Please design the rear wall of a small industrial computer, 150 a year, indoors. Positions are (sideways from the case's centre, height above its underside), in mm.

It closes a steel case 168 wide and is spot welded onto the case's flanges: 14 wide up each side, 12 high along the bottom. Between heights 27 and 97 the flange at +84 is cut back to 6 wide, which makes room for the mains inlet and fuse holder. The lid's end comes down to height 132.5 and should rest, with about 2 N, only on the corner at +84.

Behind the wall stands a card cage whose outer sides are at -69.5 and +56. Its ports show between heights 22 and 115. Four M3 screws go through the wall into it at -77 and +63, heights 20 and 102.

A mains inlet needs a 20 wide x 28 high opening at (67, 72), with M3 clinch nuts 20 above and below. A fuse holder, thread 12.5 with a flat 11.8 across, sits at (67, 38) and must not turn.

The wall is flat, with openings only, so it is one blank of 1 mm DC01 steel without bends. It is laser cut, which needs no tool for the fuse hole's odd shape, and powder coated once welded to the case.

The outline is 168 mm wide. Its top edge is at 131.5 mm, except for the last 14 mm at the +84 side, which rises to 132.5. The lid therefore lands on that corner and has 1 mm free elsewhere.

One opening, 122.5 x 103.5 mm, serves all the ports. It starts at height 16, clear of the 12 mm bottom flange, and stays within the cage's sides. A 3 mm web is left between it and the inlet's opening.

The fuse hole is 12.7 mm with a flat at 12, which stops the holder turning. Cage screws get 3.6 mm holes for some play, and the inlet's clinch nuts get 4.2 mm holes.

CAD program (FreeCAD, mm):

```python
"""Rear panel."""

import FreeCAD as App
import Part
from FreeCAD import Vector

WIDTH = 168
T, R = 1, 1  # sheet, inside radius of the cage's bends
BEND = R + T
RELIEF = 1
CORNER_R = 2
SIDE_Y = WIDTH / 2
FLANGE_W = 14
PANEL_H = 132.5
M3_LOOSE = 3.6
M3_CLINCH = 4.2
LOCK_Y = SIDE_Y - 7  # distance from the centre to the cage screws at -77
CAGE_Y = (-69.5, 56)
CAGE_OPENING_Z = (16, 119.5)
CAGE_SCREWS = [(y, z) for y in (-LOCK_Y, 63) for z in (20, 102)]
INLET_Y, INLET_Z, INLET_CUT, INLET_SCREWS = 67, 72, (20, 28), (-20, 20)  # IEC C14; earth toward the +84 side, live next to the fuse
FUSE_Z = 38
FUSE_CUT = (12.7, 12)


def area(u0, u1, v0, v1):
    """A rectangle between limits, as thick as the sheet."""
    return Part.makeBox(u1 - u0, v1 - v0, T, Vector(u0, v0, 0))


def rounds(d, places):
    """Circles, as thick as the sheet."""
    return [Part.makeCylinder(d / 2, T, Vector(u, v, 0)) for u, v in places]


def keyed(d, across):
    """A circle with one flat."""
    return Part.makeCylinder(d / 2, T).cut(area(-d, d, across - d / 2, d))


def panel_outline():
    """An end panel. The lid rests only on its corner at +84."""
    outline = area(-SIDE_Y, SIDE_Y, 0, PANEL_H)
    corners = [
        e for e in outline.Edges
        if abs(e.CenterOfMass.y) < 1e-6 and abs(e.CenterOfMass.z - T / 2) < 1e-6
    ]
    outline = outline.makeFillet(CORNER_R, corners)
    return outline.cut(area(-SIDE_Y, SIDE_Y - FLANGE_W, PANEL_H - RELIEF, PANEL_H))


cuts = [area(CAGE_Y[0] + T, CAGE_Y[1] - BEND, *CAGE_OPENING_Z)]
cuts.append(area(
    INLET_Y - INLET_CUT[0] / 2, INLET_Y + INLET_CUT[0] / 2,
    INLET_Z - INLET_CUT[1] / 2, INLET_Z + INLET_CUT[1] / 2,
))
cuts += rounds(M3_CLINCH, [(INLET_Y, INLET_Z + v) for v in INLET_SCREWS])
cuts.append(keyed(*FUSE_CUT).translated(Vector(INLET_Y, FUSE_Z, 0)))
cuts += rounds(M3_LOOSE, CAGE_SCREWS)

result = panel_outline().cut(cuts)
Part.show(result)
```
